This part houses a 110 W rectifier, carries its heat into an earthed heat sink and takes the mounting screw. 1,000,000 a year.

Heights are from the inner floor, positions from the screw's axis.

- Underneath: a flat, greased heat sink.
- Screw on the axis: No. 8 or M4, sometimes M5, with a small washer, tightened to 2 N m. None of its force may reach the contents.
- On the floor: a flat ceramic plate, 25.4 mm square with a 9.6 mm hole, both within 1%.
- Live copper from 0.5 mm up, between 5.4 mm radius and 12 mm out to each side. Keep 1 mm from it sideways; the plate insulates it from the floor.
- Resin is poured to 6 mm and creeps 1.2 mm up the walls.
- Tab tips stand at 19 mm, and must be 10.8 to 12.2 mm above the rim.
- Outside 28 to 30 mm square, 11.5 mm high at most, 15 g at most.

The screw pulls about 2 / (0.2 x 0.004) = 2500 N, so a tube must lead it from washer to base. Cup and tube in one piece suit die casting. Aluminium A380 gives 8 g; zinc would give 20 g, over the limit.

The tube is 7.7 mm outside and 5.2 mm inside at the top: 25 mm², or 99 MPa. M5 passes, and the bore's draft opens toward the base.

The rim stands 8 mm above the floor, which puts the tab tips 11 mm over it and leaves 0.8 mm above the resin's edge. The floor is 2 mm thick, so the height is 10 mm.

Walls are 1.2 mm at the rim, with 3 degrees of draft inside and 1.5 outside. Between its 0.4 mm fillets the floor is flat over 25.9 mm, and the largest plate is 25.65 mm. Live copper keeps 1.16 mm from the tube and 1.36 mm from the wall. The base is cast with 0.3 mm of stock and faced flat.

The part in build123d (millimetres):

```python
"""Case. The origin is on the screw's axis at the faced base, 2 mm below the inner floor."""

from math import radians, tan
from build123d import *

SIDE, HEIGHT, WALL = 29.9, 10, 1.2
CORNER_R, INSIDE_R, BASE_R, RIM_R = 1, 0.4, 0.8, 0.15
TUBE_D, BORE_D = 7.7, 5.2
DRAFT_OUT = 1.5
DRAFT_IN, FLOOR = 3, 2
BASE_STOCK = 0.3
MOUTH = SIDE - 2 * WALL


def case_casting():
    """The cup with stock on its base."""
    with BuildPart() as case:
        with BuildSketch(Plane.XY.offset(HEIGHT)):
            Rectangle(SIDE, SIDE)
        extrude(amount=-HEIGHT - BASE_STOCK, taper=DRAFT_OUT)
        fillet(case.edges().group_by(Axis.Z)[1], CORNER_R)
        fillet(case.edges().group_by(Axis.Z)[0], BASE_R)
        fillet(case.edges().group_by(Axis.Z)[-1], RIM_R)
        with BuildPart(mode=Mode.SUBTRACT) as well:
            with BuildSketch(Plane.XY.offset(HEIGHT)):
                Rectangle(MOUTH, MOUTH)
            extrude(amount=FLOOR - HEIGHT, taper=DRAFT_IN)
            with Locations((0, 0, (FLOOR + HEIGHT) / 2)):
                Cone(TUBE_D / 2 + lean(FLOOR), TUBE_D / 2, HEIGHT - FLOOR, mode=Mode.SUBTRACT)
            corners = well.edges().group_by(Axis.Z)[1].sort_by_distance((0, 0, 0))[-4:]
            fillet(corners + well.edges().group_by(Axis.Z)[0], INSIDE_R)
        # The bore is cored to size, and its draft opens toward the base
        with Locations((0, 0, (HEIGHT - BASE_STOCK) / 2)):
            Cone(BORE_D / 2 + lean(-BASE_STOCK), BORE_D / 2, HEIGHT + BASE_STOCK, mode=Mode.SUBTRACT)
    return case.part


def lean(z):
    """How far a drafted inside face has moved between the rim and this height."""
    return (HEIGHT - z) * tan(radians(DRAFT_IN))


with BuildPart() as case:
    add(case_casting())
    split(bisect_by=Plane.XY)

result = case.part
```
